This plate closes the back of a robotic hand's palm and carries four finger blocks, each 21 mm wide and 30 mm long. Measured from the middle of the wrist edge on the palm plate's back face, the blocks' front ends are centred at (−34, 104), (−7.5, 108), (19, 112) and (45.5, 100) mm; they stand 7.5 mm behind that face on M2.5 screws 11 mm (±5) and 25 mm (±6) back from each end, while the wrist bracket (M5 at ±8, 22.5) and thumb base (M3 at (28, 41), (19, 57), (48, 57)) bear 10 mm behind it. The palm plate has pilot holes for 2.9 mm tapping screws, driven from behind, at (−42, 56), (−20.75, 69.5), (5.75, 72) and (29, 66). Eight 2 mm sheaths run inside from the wrist past a 47 mm wide comb at y 16 to 32, a 1.6 mm rubber band is anchored at (−47.5, 73), any fingertip may take 3 N 108 mm beyond its block, and five plates a year are needed for indoor use.

The neighbours ask for a flat seat 7.5 mm deep and a back face at 10 mm, which leaves a 2.5 mm floor. PLA printed on its back suits five a year and needs no tool.

A plain floor that thin would bend under the fingers, so I make it a tray. The thumb's side has a 2 mm wall and the other side one of up to 4.5 mm. Three ribs, 5 mm wide, stand in the 5.5 mm gaps between the blocks and run on toward the wrist, under the palm. The wrist end stays open for the sheaths.

Pushed back at its tip, a finger tips its block about the front edge: 3 N × 108 / 25 is 13 N on the two rear screws, which is little. Four bosses rise to the palm plate for its screws. The thumb base gets holes for heat-set inserts, with low bosses round them, since the floor alone is thinner than an insert is long. A 2 mm hole takes the band, which is knotted inside.

CAD program (build123d, mm):

```python
"""Back plate. Each block is screwed down at both ends, between two ribs or walls; these run back under the palm, which closes the box.
x runs toward the thumb, y from the wrist, z out of the palm. z = 0 is the palm plate's front face, so the brief's datum, on its back face, lies at z = -7."""

from build123d import *

PROXIMAL = 40
SHORT_PROXIMAL = 34
BLOCK_SCREWS = [(-5, -11), (5, -11)]
HEEL_SCREWS = [(-6, -25), (6, -25)]
FINGER_PITCH = 26.5
FIRST_FINGER = -34
FINGERS = {  # seat: y of the block's front end; this plate uses nothing else here
    "little": dict(seat=104, splay=13, proximal=SHORT_PROXIMAL, hood=(15.5, 13), pose=(75, 25, 66), links=("Pale short proximal link", "Pale middle link", "Short fingertip")),
    "ring": dict(seat=108, splay=9, proximal=PROXIMAL, hood=(18, 11.5), pose=(90, 5, 21), links=("Pale proximal link", "Middle link", "Fingertip")),
    "middle": dict(seat=112, splay=4, proximal=PROXIMAL, hood=(20, 9.5), pose=(88, 4, -10), links=("Proximal link", "Middle link", "Fingertip")),
    "index": dict(seat=100, splay=0, proximal=SHORT_PROXIMAL, hood=(15.5, 10), pose=(55, 7, -6), links=("Short proximal link", "Middle link", "Pale fingertip")),
}
PALM_T = 7
TRAY_BACK = -17
TRAY_FLOOR = -14.5
TRAY_WALL = 2
TRAY_ULNAR = [(-18, 0, 2.5), (-26, 9, 3.5), (-43, 29, 5), (-51, 45, 4.5), (-54.5, 60, 4.5), (-55, 76, 4.5), (-52.5, FINGERS["little"]["seat"], 3)]  # x, y, wall as measured along x
TRAY_RADIAL = [(26, 29), (33, 38), (42.5, 47.5), (54, 58), (59, 70)]
WRIST_SCREWS = [(-8, 22.5), (8, 22.5)]
BACK_SCREWS, BOSS_D = [(-42, 56), (-20.75, 69.5), (5.75, 72), (29, 66)], 7
TRAY_RIBS, TRAY_RIB_W = [[(-20.75, 101), (-20.75, 69.5), (-18.5, 52)], [(5.75, 105), (5.75, 72), (-7, 35)], [(32.25, 97), (32.25, 70), (9, 35)]], 5  # between blocks and sheaths
BASE_SCREWS = [(28, 41), (19, 57), (48, 57)]
BAND_KNOT, BAND_HOLE = (-47.5, 73), 2  # the rubber band's end is knotted inside the back plate, beside the little finger's block
CLEAR = {2: 2.4, 2.5: 2.9, 3: 3.4, 4: 4.5, 5: 5.5}  # ISO 273, medium
INSERT = {2: 3, 3: 4, 4: 5, 5: 6}  # holes for heat-set inserts
SEATS = {name: (FIRST_FINGER + k * FINGER_PITCH, f["seat"]) for k, (name, f) in enumerate(FINGERS.items())}


def boss(d, start, end, mode=Mode.ADD):
    """A round boss from one point to another, on the part being built."""
    run = Vector(end) - Vector(start)
    add(Solid.make_cylinder(d / 2, run.length, Plane(start, z_dir=run)), mode=mode)


def block_screws(row):
    return [(x + dx, y + dy) for x, y in SEATS.values() for dx, dy in row]


seats = list(SEATS.values())
steps = [((a[0] + b[0]) / 2, y) for a, b in zip(seats, seats[1:]) for y in (a[1], b[1])]

def plan(inset):
    ulnar = [(x + wall * bool(inset), y) for x, y, wall in TRAY_ULNAR]
    radial = [(x - inset, y + inset / 2) for x, y in TRAY_RADIAL]
    with BuildSketch() as sketch:
        with BuildLine():
            Polyline(ulnar[0], (radial[0][0], 0), radial[0])
            Spline(*radial)
            Polyline(radial[-1], (radial[-1][0], seats[-1][1]), *steps[::-1], ulnar[-1])
            Spline(*ulnar[::-1])
        make_face()
    return sketch.sketch

with BuildPart() as tray:
    extrude(Plane.XY.offset(TRAY_BACK) * plan(0), amount=-PALM_T - TRAY_BACK, dir=(0, 0, 1))
    extrude(Plane.XY.offset(TRAY_FLOOR) * plan(TRAY_WALL), amount=-TRAY_FLOOR, dir=(0, 0, 1), mode=Mode.SUBTRACT)
    for x, y in BACK_SCREWS + BASE_SCREWS:
        boss(BOSS_D + 1, (x, y, TRAY_FLOOR), (x, y, -PALM_T if (x, y) in BACK_SCREWS else TRAY_FLOOR + 2))
    with BuildSketch(Plane.XY.offset(TRAY_FLOOR)):
        for rib in TRAY_RIBS:
            for a, b in zip(rib, rib[1:]):
                SlotCenterPoint((Vector(a) + Vector(b)) / 2, b, TRAY_RIB_W)
        add(plan(0), mode=Mode.INTERSECT)
    extrude(amount=-PALM_T - TRAY_FLOOR, dir=(0, 0, 1))
    for places, d in ((block_screws(BLOCK_SCREWS + HEEL_SCREWS), CLEAR[2.5]), (WRIST_SCREWS, CLEAR[5]), (BACK_SCREWS, CLEAR[3]), (BASE_SCREWS, INSERT[3]), ([BAND_KNOT], BAND_HOLE)):
        with Locations(*places):
            Hole(d / 2)

result = tray.part
```
